A treatment chair is kept from turning by this part, which hangs from a 12.7 mm handle rod under the seat. All positions are from the rod's axis. The seat plate's underside is 6.5 mm above. Inward lies the rim of a fixed disc, 20 mm away and 140 mm from the chair's pivot; the disc is 12.7 mm thick, with its top 23.3 mm below the axis, and has notches 8 mm deep and 12.5 mm wide. Just outside the rim, two cheeks on the seat stand 12.7 mm apart, one each side. A 13 mm spring, 27 mm long as fitted, presses down from the seat plate 22 mm outward of the axis with 34 N. Turning the rod by 18 degrees must free the chair, and the swing must end there. The lock holds 680 N m. Make 300 a year.

The lock force is 680 / 0.136 = 5 kN at mid-notch. It should go straight from the disc to the cheeks and leave the rod out of it, so the part is a flat plate that stands upright and points at the chair's pivot, with its two faces bearing on notch and cheeks. It is laser cut from S355.

It is ground on both faces from 12.7 to 12 mm. Plate thickness scatters, and this gives a sure 0.5 mm of play in the notch and 0.7 between the cheeks. The nose fills the notch's depth and the disc's thickness: 5,000 / (8 × 12.7) = 49 MPa on its flank, and 33 MPa in shear between rim and cheeks.

A half-round seat in the top edge fits the rod for welding. On the far side a flat 20.5 mm below the axis carries the spring, and a horn beyond it meets the seat plate after 18 degrees. By then the nose has cleared the rim by 0.6 mm.

The part in CadQuery (millimetres):

```python
"""Swivel pawl. The nose stands in the index disc, the spring on the tail; the horn ends the swing"""

import math
import cadquery as cq

T1 = 0.91
T13 = 12.7
ROD_D = 12.7
SHORT_SPRING = 27
SADDLE_AXIS = 6.5
INDEX_R = 140
INDEX_DEPTH = 8
SWIVEL_PAWL_T = 12
RING_W = 28
RING_H = RING_W + 2 * T1
HANDLE_X = 160
HANDLE_SWING = 18


def polar(r, degrees):
    return r * math.cos(math.radians(degrees)), r * math.sin(math.radians(degrees))


thickness = SWIVEL_PAWL_T

nose, disc, seat = INDEX_R - INDEX_DEPTH - HANDLE_X, SADDLE_AXIS - RING_H, SADDLE_AXIS - SHORT_SPRING
horn = (SADDLE_AXIS - polar(42, HANDLE_SWING)[1]) / math.cos(math.radians(HANDLE_SWING))
shape = [(-11, -1), (11, -1), (14, seat), (32, seat), (34, horn), (42, horn), (42, seat - 8), (10, disc - T13), (nose, disc - T13), (nose, disc), (-17, disc)]
rod = cq.Workplane("XZ").circle((ROD_D + 0.04) / 2).extrude(thickness / 2, both=True)
pawl = cq.Workplane("XZ").polyline(shape).close().extrude(thickness / 2, both=True).cut(rod)

result = pawl
```
